This wall closes the front of a paste dispenser's cabinet and carries its door and fittings. With x from the cabinet's middle and z from the floor, it covers a welded frame 786 mm wide from z = 135 to 748, is stitch-welded to its two front posts, and meets side walls that start 25 mm behind its face. A 619 × 358 mm door centred at (−28.5, 359) needs 2 mm all round; its hinges take M3 at x = −351, z = 211, 237, 481, 507. A handle takes M6 at (−22, 585) and (−22, 695), a console M5 at (381, 706), (381, 736), (355, 736) and a 13 mm lead bush at (362, 696), a peg 6 mm at (45, 716). At x = 320 sit a 19 × 11 socket (z = 561, M3 posts ±12.5), a 36 mm round switch (442, M3 ±18 square) and a 28 × 31 inlet (276, M3 ±20), all served from the front. 120 a year.

The wall is mostly holes and one large opening, so it is laser-cut from 2 mm DC01 and folded, then welded to the frame and powder coated with it against paste and hands.

Both sides fold back 25 mm. That stiffens the upright edges and closes the cabinet's front corners, where the side walls butt against the folds. The door opening is 623 × 362 mm, the door plus 2 mm all round.

The switch and inlet are screwed from the front, so their six M3 holes are 4.2 mm, for self-clinching nuts. The socket's two posts screw straight into the sheet: 2 mm gives four turns of M3, enough for a plug. The cut-outs are 0.4 to 0.5 mm larger than the bodies that they take. The hole for the lead bush is 14 mm, 1 mm over the bush, so that the frame behind locates it and not the skin.

The model, in FreeCAD:

```python
"""Front skin."""

import FreeCAD as App
import Part
from FreeCAD import Vector

FRONT = Vector(0, -1, 0)


def grid(us, vs):
    return [(u, v) for u in us for v in vs]


def both(size, centre=0):
    return (centre - size, centre + size)


def moved(points, by):
    return [(u + by[0], v + by[1]) for u, v in points]


CLEAR = {3: 3.4, 4: 4.5, 5: 5.5, 6: 6.6, 8: 9}
CLINCH = {3: (4.2, 6.3, 1.5), 4: (5.4, 7.9, 2)}
WIDTH, BASE_Z, DECK_Z = 790, 135, 750
SKIN = 2
FLOOR_T = 3
RAIL = 40
FRAME_TOP = DECK_Z - SKIN
POST_L = FRAME_TOP - BASE_Z
FLOOR_Z = BASE_Z + RAIL + FLOOR_T
SKIN_RETURN = 25
OPENING_X, OPENING_Z = (-340, 283), (FLOOR_Z, 540)
DOOR_Z = sum(OPENING_Z) / 2
HINGE_X = OPENING_X[0] + 1
HINGE_Z = both(135, DOOR_Z)
HINGE_HOLE = (12, 13)
POST_HINGE_SCREWS = [(HINGE_X - HINGE_HOLE[0], z + dz) for z in HINGE_Z for dz in both(HINGE_HOLE[1])]
FITTING_X, SOCKET_Z, SWITCH_Z, INLET_Z = 320, 561, 442, 276
SOCKET_SCREWS, SWITCH_SCREWS, INLET_SCREWS = grid(both(12.5), [0]), grid(both(18), both(18)), grid(both(20), [0])
SOCKET_BODY, SWITCH_BODY, INLET_BODY = (19, 11), 36, (28, 31)  # D-sub 9 and IEC 60320 C14 cut-outs
JACK_HOLE = 3
FRONT_NUTS = moved(SWITCH_SCREWS, (FITTING_X, SWITCH_Z)) + moved(INLET_SCREWS, (FITTING_X, INLET_Z))
HANDLE_X, HANDLE_Z, HANDLE_PITCH = -22, 640, 110
HANDLE_SCREWS = grid([HANDLE_X], both(HANDLE_PITCH / 2, HANDLE_Z))
PENDANT_X = 45
HOOK_Z = 716
HOOK_HOLE = 6.2
CONSOLE_X = 409
CONSOLE_Z = 676
CONSOLE_SCREWS, CONSOLE_LEAD = [(-28, 30), (-28, 60), (-54, 60)], (-47, 20)
LEAD_HOLE = 13


def xz(points, y):
    return [Vector(x, y, z) for x, z in points]


def drill(points, way, d, depth):
    """Holes in a face that looks along way."""
    return [Part.makeCylinder(d / 2, depth, p, way * -1) for p in points]


def rounded(x, z, w, h, radius):
    """A rectangular cut-out with round corners."""
    box = Part.makeBox(w, SKIN, h, Vector(x - w / 2, 0, z - h / 2))
    corners = [e for e in box.Edges if abs(e.CenterOfMass.y - SKIN / 2) < 0.01]
    return box.makeFillet(radius, corners)


def bends(shape, x, y):
    """The upright edges at x on both sides."""
    return [e for e in shape.Edges
            if abs(abs(e.CenterOfMass.x) - x) < 0.01 and abs(e.CenterOfMass.y - y) < 0.01]


half, console = WIDTH / 2, (CONSOLE_X, CONSOLE_Z)

# Folded sheet, bends with an inside radius of SKIN
part = Part.makeBox(WIDTH, SKIN_RETURN, POST_L, Vector(-half, 0, BASE_Z))
part = part.cut(Part.makeBox(WIDTH - 2 * SKIN, SKIN_RETURN, POST_L, Vector(-half + SKIN, SKIN, BASE_Z)))
part = part.makeFillet(2 * SKIN, bends(part, half, 0))
part = part.makeFillet(SKIN, bends(part, half - SKIN, SKIN))

cuts = [Part.makeBox(OPENING_X[1] - OPENING_X[0], SKIN, OPENING_Z[1] - OPENING_Z[0],
                     Vector(OPENING_X[0], 0, OPENING_Z[0]))]
cuts += drill(xz(POST_HINGE_SCREWS, 0), FRONT, CLEAR[3], SKIN)
cuts += drill(xz(HANDLE_SCREWS, 0), FRONT, CLEAR[6], SKIN)
cuts += drill(xz(moved(CONSOLE_SCREWS, console), 0), FRONT, CLEAR[5], SKIN)
cuts += drill([Vector(PENDANT_X, 0, HOOK_Z)], FRONT, HOOK_HOLE, SKIN)
cuts += drill(xz(moved([CONSOLE_LEAD], console), 0), FRONT, LEAD_HOLE + 1, SKIN)
cuts += drill([Vector(FITTING_X, 0, SWITCH_Z)], FRONT, SWITCH_BODY + 0.5, SKIN)
for z, (w, h) in ((SOCKET_Z, SOCKET_BODY), (INLET_Z, INLET_BODY)):
    cuts.append(rounded(FITTING_X, z, w + 0.4, h + 0.4, 2))
cuts += drill(xz(moved(SOCKET_SCREWS, (FITTING_X, SOCKET_Z)), 0), FRONT, JACK_HOLE, SKIN)
cuts += drill(xz(FRONT_NUTS, 0), FRONT, CLINCH[3][0], SKIN)

result = part.cut(cuts)
Part.show(result)
```
